- Two of these hold the ends of two upright guide rods on a steel back plate. The lower one also takes the thrust of a tensioning screw.
- Datum: the screw's axis, 26.2 mm in front of the back plate.
- Rods: 16 mm, 32 mm to each side of the axis, each held by an M8 screw through the lug.
- Screw: M12, passing freely through the lower lug; its thrust bearing, 26 mm across, stands on the lug.
- Load: 1,820 N down at the screw; about 155 N sideways at each rod end.
- Room: a wheel rim turns 75 mm in front of the back plate.
- Wet bone dust.
- 400 a year, two to a saw.

The lug is a short shelf welded to the back plate by its rear edge, and bending at that weld settles it. With 9.53 mm mild steel plate, 96 mm wide, the stress is 1,820 x 26.2/(96 x 9.53²/6) = 33 MPa, low enough for a welded joint.

It reaches 51 mm from the plate, well short of the wheel rim. The 96 mm width leaves 16 mm of plate outside each rod's centre. The screw's hole is 13.5 mm, so the 26 mm bearing keeps a broad seat round it.

The upper lug has no screw to pass, but it is the same piece with the same hole, so the shop cuts and stocks one shape. The outline is laser cut with 10 mm front corners. The two 9 mm rod holes are narrower than the plate is thick, so they are drilled.

CAD program (FreeCAD, mm):

```python
"""Rod lug."""

import FreeCAD as App
import Part
from FreeCAD import Vector

T_PLATE = 4.76
T_HEAVY = 9.53
CLEAR = {4: 4.5, 5: 5.5, 6: 6.6, 8: 9, 10: 11, 12: 13.5}
HEAD_X = (-235, -41)
HEAD_BACK = HEAD_X[0] + T_PLATE
SLIDE = (50, 90, 90)
SLIDE_X = -204
SLIDE_RODS = (-32, 32)

x0, x1 = HEAD_BACK - SLIDE_X, SLIDE[0] / 2
y0, y1 = -48, 48

lug = Part.makeBox(x1 - x0, y1 - y0, T_HEAVY, Vector(x0, y0, 0))
corners = [
    e for e in lug.Edges
    if e.BoundBox.XMin > x1 - 0.1 and e.BoundBox.YLength < 0.1
]
lug = lug.makeFillet(10, corners)

holes = [Part.makeCylinder(CLEAR[12] / 2, T_HEAVY + 2, Vector(0, 0, -1))]
holes += [Part.makeCylinder(CLEAR[8] / 2, T_HEAVY + 2, Vector(0, y, -1)) for y in SLIDE_RODS]
for hole in holes:
    lug = lug.cut(hole)

result = lug
Part.show(result)
```
